A whiteboard stands in the grooves of two aluminium posts and is thinner than the grooves, so it rattles when the unit rolls. Design the part that fills the gap, front and back at each side.

Sizes, from the mouth of the groove inwards: the opening is 17.5 mm wide with 1 mm rounded corners. Its lips are 2 mm thick, and behind them each side steps back by 1 mm. The floor is 8 mm in. The board is 13.3 mm thick, sits in the middle and reaches 7 mm in. Its steel skins are 1,033.5 mm high.

The part goes in last, by hand, with the board already fixed. It must stay in when the board is pushed or wiped, and it should hide the gap. Four per unit, 6,000 a year.

Something that is pushed in late, grips and allows for tolerance should be rubber. This is a glazing wedge in EPDM, extruded and cut to 1,033.5 mm, the height of the skins.

The gap on each side of the board is (17.5 - 13.3) / 2 = 2.1 mm. The strip is 2.6 mm thick where it passes the groove's lip, so it is squeezed by 0.5 mm, about a fifth. With one on each face, the board is pressed to the middle of the groove and cannot rattle.

The inner end thins to 1.6 mm to start by hand, and reaches 6.5 mm in, short of the floor. Just behind the 2 mm lip a barb stands out by 0.6 mm and catches in the step.

Outside, a lip lies 4 mm over the board and 1.5 mm over the post, which hides the gap and the groove's rounded corner.

CAD program (FreeCAD, mm):

```python
"""Groove strip."""

import FreeCAD as App
import Part
from FreeCAD import Vector

HEIGHT = 1775
WALL = 2
GROOVE_W = 17.5
GROOVE_D = 8
CAP_T = 2
POST_TOP = HEIGHT - CAP_T
SHELF_T = 12
SHELF_TOP = 747
SHELF_Z = SHELF_TOP - SHELF_T
FACE_T, CORE_T = 0.5, 12
BOND_T = 0.15
DRIP_GAP = 2
BOARD_T, BOARD_TOP = CORE_T + 2 * (BOND_T + FACE_T), POST_TOP - 1
STRIP_LIP = 4
STRIP_SQUEEZE = 0.5  # a fifth of the strip's thickness
FLANGE_T = 1.5
FACE_Z = SHELF_Z + DRIP_GAP
FACE_H = BOARD_TOP - FLANGE_T - FACE_Z


def strip_section(z):
    """A glazing wedge: its lip lies on the board, its barb behind the lip of the groove."""
    gap, heel = (GROOVE_W - BOARD_T) / 2, 1.5 - GROOVE_D
    points = [
        Vector(x, y, z)
        for x, y in [
            (heel, -STRIP_SQUEEZE), (STRIP_LIP, -STRIP_SQUEEZE), (STRIP_LIP, 1.2), (0, gap + 1.5), (0, gap),
            (-WALL, gap), (-WALL - 0.4, gap + 0.6), (heel, gap - 1),
        ]
    ]
    return Part.Face(Part.makePolygon(points + points[:1]))


strip = strip_section(-FACE_H / 2).extrude(Vector(0, 0, FACE_H))

result = strip
Part.show(result)
```
